Fitters look at and reach a shaft coupling through an opening in an aluminium cover. The opening needs a clear lid that survives a dropped key and comes off with hand tools.
- Opening 43 × 32 mm, in the middle of a recess 48.4 × 56.4 mm, 1 mm deep, corner radius 4.2 mm.
- Four M3 threads in the recess floor, on 38 × 46 mm about the same centre, 4 mm deep.
- A moving tool plate passes 4 mm above the cover's outer surface. Lid and screws must stay below it.
- Indoors, 10 to 40 °C; 500 a year.

Clear and tough points to polycarbonate; acrylic would crack sooner under a dropped tool. At 500 a year I rout it from 3 mm sheet and need no mould. The protective film stays on until fitting.

The outline is 48 × 56 mm with 4 mm corners, which leaves 0.2 mm all round in the recess. Sunk 1 mm, the pane stands 2 mm above the cover, and the tool plate clears it by another 2 mm.

The screws must not add to that, so they have thin flat heads, 7 mm across and 1 mm high, flush in counterbores of 7.2 mm. Flat seats press straight down, whereas countersunk heads would wedge the plastic apart. Under each head 2 mm of sheet remains, so an M3 × 6 screw uses the full 4 mm of thread. The 3.4 mm holes let the pane grow with heat.

The model, in CadQuery:

```python
"""Pane."""

import cadquery as cq

CLEAR = {3: 3.4, 4: 4.5, 5: 5.5, 6: 6.6}
PANE_L = 48
PANE_W = 56
PANE_T = 3
PANE_R = 4
PANE_HOLES_L, PANE_HOLES_W = 38, 46
PANE_HEAD_H = 1
PANE_CBORE = 7.2

result = (
    cq.Workplane("XY")
    .rect(PANE_L, PANE_W)
    .extrude(PANE_T)
    .edges("|Z")
    .fillet(PANE_R)
    .faces(">Z")
    .workplane(origin=(0, 0, PANE_T))
    .rarray(PANE_HOLES_L, PANE_HOLES_W, 2, 2)
    .cboreHole(CLEAR[3], PANE_CBORE, PANE_HEAD_H)
)
```
